This contact takes the current from one end of an AA cell in a toy robot's battery well and passes it to a soldered wire: 0.7 A running, 1.5 A at starts.

Datum: the cell's axis, at the well's end wall. A 50.3 mm cell ends 2.2 mm from the back of the slit named below, and 2.3 to 2.4 mm from the wall; cells vary from 49.5 to 50.5 mm. The contact must serve either pole, the flat one or the nub of 5.1 mm diameter. The cell is pushed in sideways from the mouth, upward. The lid lies 7.4 mm below the axis, and there are 7 mm of room to each side. The roof starts 7.5 mm above the axis and is 1.5 mm thick. A slit through it, centred 4 mm to one side, is 3.2 mm wide along the wall, above a flared lead-in 0.5 mm high, and narrows from 1.3 mm to 0.3 mm square to the wall. The wire is soldered above the roof, where a cover leaves 3.3 mm of room. We need 120,000 a year.

One strip has to be spring, conductor and solder tag, so I stamp it from 0.3 mm spring steel 301, nickel-plated for soldering.

The leaf, 4.4 mm wide, is rooted 5.8 mm below the axis, toward the mouth, so the cell slides up it and can't catch its end. It leans out at 16° with the cell in place, touches 1.4 mm above the axis, still on the nub, and bends back as a lead-in. It is to be set 9° further out when formed, which is 1 mm at the cell. The strip first goes back 0.1 to 0.2 mm to the wall, so 0.8 to 0.9 mm is left to spring.

Each newton bends the leaf by 7.2³ / (3 x 190,000 x 0.0099) = 0.066 mm, and the two legs, 5.4 mm wide together, by another 0.054 mm. So a 50.3 mm cell is held with 0.8 / 0.12 = 6.7 N to 0.9 / 0.12 = 7.5 N, a figure still to be tested. A 49.5 mm cell takes back 0.4 mm at each end, which leaves at least 0.4 / 0.12 = 3.3 N, and 2.1 N in a well that comes out 0.3 mm longer.

A 50.5 mm cell adds 0.1 mm at each end, for up to 8.3 N. At a lever of 7.2 mm that gives 8.3 x 7.2 / 0.066 = 905 MPa at the root. Full-hard strip yields at about 965 MPa, so the strip must be full-hard, and in a shorter well the leaf may still take a little set. The test must include the shortest cell in the longest well, and the longest cell in the shortest.

A leg on each side of the leaf passes the push to the wall. The 3 mm tail goes through the slit until its shoulders meet the roof. Barbs, 3.4 mm over both, bite in the 3.2 mm slit, and 2.8 mm stand above for the wire.

CAD program (CadQuery, mm):

```python
"""End contact, drawn with the cell in place. The origin is on the cell's axis, at the contact's back, 0.1 to 0.2 mm off the well's wall; +y points up to the roof, and +z to the cell."""

from math import cos, radians, sin
import cadquery as cq

WALL = 1.5
SIDES = (1, -1)  # the two sides of a leaf
CELL_ROOF = 7.5  # from a cell's axis up to the roof
STRIP = 0.3  # battery contacts
CONTACT_BACK = 2.2  # from the cell's end to the back of the contact
LEAF_W, LEAF_ROOT, LEAF_BEND_R = 4.4, 5.8, 1.8  # a leaf is rooted toward the well's mouth, so that a cell slides up it
LEAF_ANGLE, LEAD_ANGLE, LEAD_L = 16, 51, 1.8
LEAF_L = (CONTACT_BACK - STRIP - (2 * LEAF_BEND_R + STRIP) * (1 - cos(radians(LEAF_ANGLE)))) / sin(radians(LEAF_ANGLE))
TAIL_W, TAIL_OFFSET = 3, 4
TAG_L = 2.8  # how far a tail that takes a wire stands over the roof
SLIT_LEAD_IN = 0.4
BARB = 0.2
PLATE_W, BAR_W, LEG_W, LEG_END = 2 * TAIL_OFFSET + TAIL_W, 1.4, 2.7, 2.5  # a leg on each side of a leaf lies on the wall, to past the cell's axis


def arc_point(center, radius, angle):
    """Point of a bend where the strip climbs at the angle; a negative radius is for the side under the center."""
    return center[0] - radius * sin(radians(angle)), center[1] + radius * cos(radians(angle))


def contact_leaf():
    """A contact leaf, its section drawn as (height over the cell's axis, out of the wall): from its root, up and out to the cell, and back."""
    inner, outer = LEAF_BEND_R, LEAF_BEND_R + STRIP
    slope, end = radians(LEAF_ANGLE), LEAF_ANGLE - LEAD_ANGLE
    root = (-LEAF_ROOT, outer)
    y, z = arc_point(root, -(inner + outer), LEAF_ANGLE)
    ridge = (y + LEAF_L * cos(slope), z + LEAF_L * sin(slope))
    lead = (LEAD_L * cos(radians(end)), LEAD_L * sin(radians(end)))
    middle = (LEAF_ANGLE + end) / 2
    return (
        cq.Workplane("YZ")
        .moveTo(-LEAF_ROOT, 0)
        .threePointArc(arc_point(root, -outer, LEAF_ANGLE / 2), arc_point(root, -outer, LEAF_ANGLE))
        .lineTo(*arc_point(ridge, inner, LEAF_ANGLE))
        .threePointArc(arc_point(ridge, inner, middle), arc_point(ridge, inner, end))
        .line(*lead)
        .line(*arc_point((0, 0), STRIP, end))
        .lineTo(*arc_point(ridge, outer, end))
        .threePointArc(arc_point(ridge, outer, middle), arc_point(ridge, outer, LEAF_ANGLE))
        .lineTo(*arc_point(root, -inner, LEAF_ANGLE))
        .threePointArc(arc_point(root, -inner, LEAF_ANGLE / 2), arc_point(root, -inner, 0))
        .close()
        .extrude(LEAF_W / 2, both=True)
    )


def contact_web():
    """The flat part of a contact, seen from the cell: a bar at the leaf's root, legs that take its push to the wall, and a tail whose barbs bite in the roof."""
    foot, half = -LEAF_ROOT - BAR_W, TAIL_W / 2
    barb, tip = CELL_ROOF + SLIT_LEAD_IN + 0.1, CELL_ROOF + WALL + TAG_L
    edge = [(LEG_W / 2 - 0.15, 0), (LEG_W / 2 - 0.15, CELL_ROOF - 2.5), (half + 1, CELL_ROOF - 1.2), (half + 1, CELL_ROOF), (half, CELL_ROOF), (half, barb), (half + BARB, barb), (half + BARB, barb + 0.4), (half, barb + 1.2), (half, tip - 0.8), (half - 0.6, tip)]
    outline = edge + [(-u, v) for u, v in edge[::-1]]
    bar = cq.Workplane("XY").center(0, foot + BAR_W / 2).rect(PLATE_W, BAR_W).extrude(STRIP)
    legs = (
        cq.Workplane("XY")
        .pushPoints([(side * (PLATE_W - LEG_W) / 2, (foot + LEG_END) / 2) for side in SIDES])
        .rect(LEG_W, LEG_END - foot)
        .extrude(STRIP)
    )
    tail = cq.Workplane("XY").center(TAIL_OFFSET, 0).polyline(outline).close().extrude(STRIP)
    return bar.union(legs).union(tail)


# A stamped battery contact, its back on z = 0 and its leaf toward +z.
result = contact_web().union(contact_leaf())
```
